- Solid edge along one long side of half a table top. It hides the core board and is what forearms rest on.
- Datum: the half's straight inner edge (x = 0) and the table's centreline (y = 0).
- It is glued to the core's edge at y = 440, and to the end of the inner-edge strip in line with it. At x = 1,035 it butts against the end strip.
- The finished outline runs at y = 475 as far as x = 987.4, then turns in on a 95 mm radius.
- The panel is 30 thick, including a 0.6 mm wood sheet on each face that laps over this piece. Another panel closes against x = 0.
- Someone may lean on the rim with 350 N.
- Heated rooms, damp summers, spilt drinks. 2,000 a year

Hands and eyes meet this edge first, so it is solid oak with the grain along the strip. At 35 mm wide it swells across its grain by only about 0.3 mm for a 3 % change in moisture, which glue and face sheets can take.

The outside is a full round of 15 mm radius, half the panel's thickness, so there is no corner to press into an arm. Each face still keeps a flat 24 mm wide along the straight part for the sheet to bond to. At x = 1,035 the corner curve has narrowed the strip to 22 mm.

A 350 N lean at the rim, spread over 100 mm of length, bends the glue joint by 12 N·m, or 0.9 MPa.

It starts as a straight, oversize strip, is glued on and levelled with the core, and is shaped only after the face sheets are on. The end at x = 0 has its share of a 1 mm easing along the seam.

The model, in CadQuery:

```python
"""Side lipping."""

from math import asin, cos, degrees, radians
import cadquery as cq

WIDTH = 950
TOP_T = 30
HALF_L = 1100
CORNER_R, END_R = 95, 4200
VENEER_T, LIP_W, END_LIP_W = 0.6, 35, 65
ARRIS = 1  # the chamfer along each seam
NOSE_R = TOP_T / 2
CORE_Y, CORE_END = WIDTH / 2 - LIP_W, HALF_L - END_LIP_W
CORNER_Y = WIDTH / 2 - CORNER_R
END_ANGLE = degrees(asin(CORNER_Y / (END_R - CORNER_R)))  # half of what the bowed end spans
CORNER_X = HALF_L - END_R + (END_R - CORNER_R) * cos(radians(END_ANGLE))


def rim_profile(x):
    """The section of the rim, with its full bullnose, at x along the side."""
    return (
        cq.Workplane("YZ", origin=(x, 0, 0))
        .moveTo(CORNER_Y, 0)
        .lineTo(WIDTH / 2 - NOSE_R, 0)
        .threePointArc((WIDTH / 2, TOP_T / 2), (WIDTH / 2 - NOSE_R, TOP_T))
        .lineTo(CORNER_Y, TOP_T)
        .close()
    )


side = rim_profile(0).extrude(CORNER_X)
corner = rim_profile(CORNER_X).revolve(90, (CORNER_Y, 1), (CORNER_Y, 0))

# the strip between the veneers, with its joint edges eased
strip = (
    cq.Workplane("XY", origin=(0, CORE_Y, VENEER_T))
    .box(CORE_END, LIP_W, TOP_T - 2 * VENEER_T, centered=False)
    .edges("|Y and <X")
    .chamfer(ARRIS - VENEER_T)
)

result = side.union(corner).intersect(strip)
```
